The shaft of a 1.5 kW servo motor turns at up to 3,000 rpm and passes 21.48 N m at peak; 10,000 are needed a year. Positions count back from the motor's mounting face. In front, a coupling needs 22 h6 out to −57 mm, a 6 mm parallel key and an M6 end thread, and loads the shaft with 980 N across at −32 mm and 392 N along. A 25 mm lip seal runs from −4 to 2 mm. The front bearing, 25 mm bore, lies from 3.5 to 20.5 mm with a 1.2 mm DIN 471 ring before it; the rear one, 20 mm bore, from 112 to 126 mm. The rotor core, bored 36.12 mm, fills 33.5 to 105.5 mm, with a pressed 4 mm ring, bored 36 mm, at each end and a 10 × 8 × 70 key. An encoder hub with a 1:10 taper, 9.2 to 8.2 mm, sits from 136 to 146 mm and takes a central M4 screw.

Bending is worst at the middle of the front bearing: 980 N × 44 mm over the 25 mm section gives 28 MPa. At the ring's groove, 23.9 mm across, it is 26 MPa, and even a notch factor of 3 keeps that far below what C45 endures in rotation. So plain C45 will do, turned from bar, with the seats and the seal's track ground; it also lets that track be hardened against the lip.

The diameters fall from a 40 mm collar toward both ends, so everything slides on from its own side. The collar locates the first ring and with it the core. The seat behind it is 36.06 mm: tight in the rings, and 0.06 mm free in the core for a bonded fit.

A 33 mm shoulder stops the front bearing and a 26 mm one the rear. The coupling's keyway is 40 mm long; at peak its flank carries 1,953 N over about 3.1 × 34 mm, or 19 MPa.

CAD program (FreeCAD, mm):

```python
"""Shaft."""

import math
import FreeCAD as App
import Part
from FreeCAD import Vector

SEAL = (25, 42, 6)  # DIN 3760 lip seal: shaft, bore, width
FRONT_BEARING = (25, 62, 17)  # 6305, sealed: over 20,000 hours at 2,000 rpm under the rated shaft loads
SHOULDER_D = 33  # behind the front bearing
REAR_BEARING = (20, 47, 14)  # 6204, sealed
FRONT_BEARING_Z = 3.5
REAR_BEARING_Z = 112
RETAINER_Z = FRONT_BEARING_Z + FRONT_BEARING[2]
CIRCLIP = (23.9, 1.3, 1.2)  # DIN 471 25 x 1.2: groove, its width, ring
SHAFT_D = 22  # 22 h6, keyway to DIN 6885, end hole M6
SHAFT_L = 57
SHAFT_STEP = -6
KEYWAY = (6, 3.5, 40, -32)  # wide, deep, long, middle
END_THREAD = 22
ROTOR_SEAT = 36
ROTOR_PRESS = 0.06
COLLAR = (40, 3)
ROTOR_KEY = (10, 8, 70, 5)  # DIN 6885: wide, high, long, deep in the shaft
TAPER_Z = (136, 146)  # the encoder's 1:10 taper
TAPER_D = (9.2, 8.2)
SHEET = 0.5
SHEETS = 144
STACK = SHEET * SHEETS
STACK_Z = 33.5
STACK_END = STACK_Z + STACK
STACK_MID = STACK_Z + STACK / 2
BALANCE_RING = (70, 4)


def slope(angle):
    return math.tan(math.radians(angle))


def turned(points):
    """A solid of revolution about z from a closed half section through (radius, z)."""
    corners = [Vector(r, 0, z) for r, z in points]
    face = Part.Face(Part.makePolygon(corners + corners[:1]))
    return Part.makeSolid(face.revolve(Vector(0, 0, 0), Vector(0, 0, 1), 360))


def tapped(z, way, d, thread, drilled):
    """The metal that drill and tap take from a mouth at z that opens toward way: a thread at its major diameter and the tap hole below."""
    core = (d - PITCH[d]) / 2
    section = [(0, 0), (d / 2, 0), (d / 2, -thread), (core, -thread), (core, -drilled), (0, -drilled - core * slope(20))]
    return turned([(r, z + way * h) for r, h in section])


PITCH = {3: 0.5, 4: 0.7, 5: 0.8, 6: 1}
COLLAR_END = STACK_Z - BALANCE_RING[1]
SEAT_END = STACK_END + BALANCE_RING[1] + 1
SEAT_R = (ROTOR_SEAT + ROTOR_PRESS) / 2
SHAFT_FRONT = [(SHAFT_D / 2 - 0.8, -SHAFT_L), (SHAFT_D / 2, 0.8 - SHAFT_L), (SHAFT_D / 2, SHAFT_STEP), (SEAL[0] / 2 - 0.5, SHAFT_STEP), (SEAL[0] / 2, SHAFT_STEP + 1.5),
               (SEAL[0] / 2, RETAINER_Z), (SHOULDER_D / 2, RETAINER_Z), (SHOULDER_D / 2, COLLAR_END - COLLAR[1]), (COLLAR[0] / 2 - 0.5, COLLAR_END - COLLAR[1]), (COLLAR[0] / 2, COLLAR_END - COLLAR[1] + 0.5)]
SHAFT_REAR = [(TAPER_D[1] / 2, TAPER_Z[1]), (TAPER_D[0] / 2, TAPER_Z[0]), (TAPER_D[0] / 2, TAPER_Z[0] - 3), (7.5, TAPER_Z[0] - 3), (8, TAPER_Z[0] - 3.5), (8, 127.5), (REAR_BEARING[0] / 2 - 0.4, 127.5),
              (REAR_BEARING[0] / 2, 126.5), (REAR_BEARING[0] / 2, REAR_BEARING_Z), (13, REAR_BEARING_Z), (13, SEAT_END), (SEAT_R - 0.4, SEAT_END), (SEAT_R, SEAT_END - 1),
              (SEAT_R, COLLAR_END), (COLLAR[0] / 2, COLLAR_END)]
STUB_THREAD = (8, 10.5)


def keyseat(radius, wide, deep, long, middle):
    """The floor of a closed keyway on the shaft's +x side."""
    x = radius - deep
    r = wide / 2
    low = middle - long / 2
    high = middle + long / 2
    a, b = Vector(x, r, low + r), Vector(x, r, high - r)
    c, d = Vector(x, -r, high - r), Vector(x, -r, low + r)
    return Part.Face(Part.Wire([
        Part.LineSegment(a, b).toShape(),
        Part.Arc(b, Vector(x, 0, high), c).toShape(),
        Part.LineSegment(c, d).toShape(),
        Part.Arc(d, Vector(x, 0, low), a).toShape(),
    ]))


groove, groove_w, _ = CIRCLIP
shaft = turned([(0, -SHAFT_L), *SHAFT_FRONT, *SHAFT_REAR[::-1], (0, TAPER_Z[1])])

groove_base = Vector(0, 0, FRONT_BEARING_Z - groove_w)
ring = Part.makeCylinder(SEAL[0], groove_w, groove_base).cut(Part.makeCylinder(groove / 2, groove_w, groove_base))
shaft = shaft.cut(ring)

# the keyway cutter runs 1 mm clear of the shaft
shaft = shaft.cut(keyseat(SHAFT_D / 2, *KEYWAY).extrude(Vector(KEYWAY[1] + 1, 0, 0)))
shaft = shaft.cut(keyseat(ROTOR_SEAT / 2, ROTOR_KEY[0], ROTOR_KEY[3], ROTOR_KEY[2], STACK_MID).extrude(Vector(ROTOR_KEY[1], 0, 0)))

shaft = shaft.cut(tapped(-SHAFT_L, -1, 6, END_THREAD, END_THREAD + 3))
shaft = shaft.cut(tapped(TAPER_Z[1], 1, 4, *STUB_THREAD))

result = shaft
Part.show(result)
```
